The batteries make one end of our vehicle heavy. To balance them we want at least 10 kg hung under the floor plate at the other end, centred 223 mm ahead of the axle. No single piece may weigh more than 7 kg, because the fitter holds it overhead.

The floor plate has two 11 mm holes there for M10 bolts, 120 either side of the vehicle's middle. Below it, the free room reaches 177 to each side, from 165 to 300 ahead of the axle, and 60 down, bolt ends included. Cable glands and a moving motor lie beyond.

Bumps may treble the weight. The underside meets floor water. Plan for two pieces a vehicle, 400 a year.

Steel is dense enough for this room, so there is no need for lead. Two equal plates share the weight and the bolts. Each is 340 × 110 × 20 mm and weighs 5.8 kg; together they give 11.7 kg. Either can be lifted with one hand, but both hang on the same two bolts: nothing holds the first while the second goes up, and the fitter would have all 11.7 kg overhead, more than the 7 allowed. So raise the pair on a jack, set under the middle between the bolts, and leave it there until both nuts are tight. The guide sensor's hanger crosses that spot, 68 mm below the plates, and would be in the jack's way: fit it after them, and take it off before they come down again.

The stack is 40 mm thick, which leaves 20 of the room's depth for nuts and bolt ends. The width leaves 7 mm to the glands on each side, and the near edge is 3 mm inside the limit towards the motor.

Two 11 mm holes, 240 apart, match the floor. With bumps, the bolts carry about 340 N between them, which is little for M10. The corners are rounded to 10 mm for the fitter's hands. The plates are laser-cut from S235, drilled and zinc plated.

The part in CadQuery (millimetres):

```python
"""Ballast plate. Weighs against the batteries.

The origin is in the middle of its underside, 223 ahead of the axle; x runs across the vehicle and z up.
"""

import cadquery as cq

CLEAR = {3: 3.4, 4: 4.5, 5: 5.5, 6: 6.6, 8: 9, 10: 11, 12: 13.5}
BALLAST = (340, 110, 20)
BALLAST_HOLES = 240

plate = (
    cq.Workplane("XY")
    .box(*BALLAST, centered=(True, True, False))
    .edges("|Z")
    .fillet(10)
    .faces(">Z")
    .workplane(origin=(0, 0, 0))
    .rarray(BALLAST_HOLES, 1, 2, 1)
    .hole(CLEAR[10])
)

result = plate
```
